Datum: back face of a spoke tension meter's 3 mm frame plate; distances run backward.

- The frame has a 5 mm hole for this part, which must stand square.
- A lever turns on it through 32.7°, 100,000 times, greased. The lever's bronze bush has a 6 mm bore and runs from 1.4 to 23.35 mm. The first few millimetres of bore may close by 0.04 mm in assembly.
- An M3 screw passes along the axis, with a washer at the rear and a nut in front of the frame. It clamps with about 1,700 N, which must never pinch the bush.
- A moving post passes 5.8 mm from the axis.
- Side loads: 100 N acting 7 mm in front of the datum, and 33 N acting 22 mm behind.
- 4,000 a year.

The clamp force has to bypass the bush, so this part is a hollow column. The screw squeezes washer, shaft and frame together, and the bush runs free around it. The end is at 23.5 mm and the flange's face at 1.25 mm, which leaves 0.15 mm at each end of the bush.

The flange is 10 mm across. It holds the shaft square and stays 0.8 mm from the moving post. A 5.03 mm spigot presses into the frame and, at 2.7 mm long, stops inside it.

The journal is 5.92 mm, or 5.93 mm plated. That gives 0.07 mm of play, and 0.03 mm where the bore has closed most.

At the flange the two loads add up to at most 1.5 N m. The section, 5.92 mm outside and 3.2 mm inside, has a modulus of 18.6 mm³, so bending adds about 80 MPa to the clamp's 87 MPa.

It is turned from 42CrMo4 in one chucking, which keeps flange and journal true, then nickel plated.

The part in FreeCAD (millimetres):

```python
"""Pivot shaft. z = 0 is the face of the flange that the pivot screw draws against the back of the frame; z runs forward, so the journal lies at negative z."""

import FreeCAD as App
import Part
from FreeCAD import Vector

PLATE_GAP = 2
EDGE = 0.3  # chamfer on turned pieces
SCREW_HOLE = 3.2
SPIGOT_HOLE, SPIGOT_L, PRESS = 5, 2.7, 0.03  # the spigot is pressed in, and ends inside the frame
SHAFT_FLANGE_D, SHAFT_L = 10, 23.5
JOURNAL_D = 5.92
END_PLAY = 0.15  # at each end of the bush
BUSH_HEAD_H = 0.6
SHAFT_FLANGE_T = PLATE_GAP - BUSH_HEAD_H - END_PLAY

spigot = Part.makeCylinder((SPIGOT_HOLE + PRESS) / 2, SPIGOT_L)
flange = Part.makeCylinder(SHAFT_FLANGE_D / 2, SHAFT_FLANGE_T, Vector(0, 0, -SHAFT_FLANGE_T))
journal = Part.makeCylinder(JOURNAL_D / 2, SHAFT_L, Vector(0, 0, -SHAFT_L))
shaft = spigot.multiFuse([flange, journal]).removeSplitter()

end_edges = [
    e for e in shaft.Edges
    if min(abs(e.CenterOfMass.z - z) for z in (-SHAFT_L, SPIGOT_L)) < 1e-4
]
shaft = shaft.makeChamfer(EDGE, end_edges)

screw_hole = Part.makeCylinder(SCREW_HOLE / 2, SHAFT_L + SPIGOT_L + 2, Vector(0, 0, -SHAFT_L - 1))
shaft = shaft.cut(screw_hole)

result = shaft
Part.show(result)
```
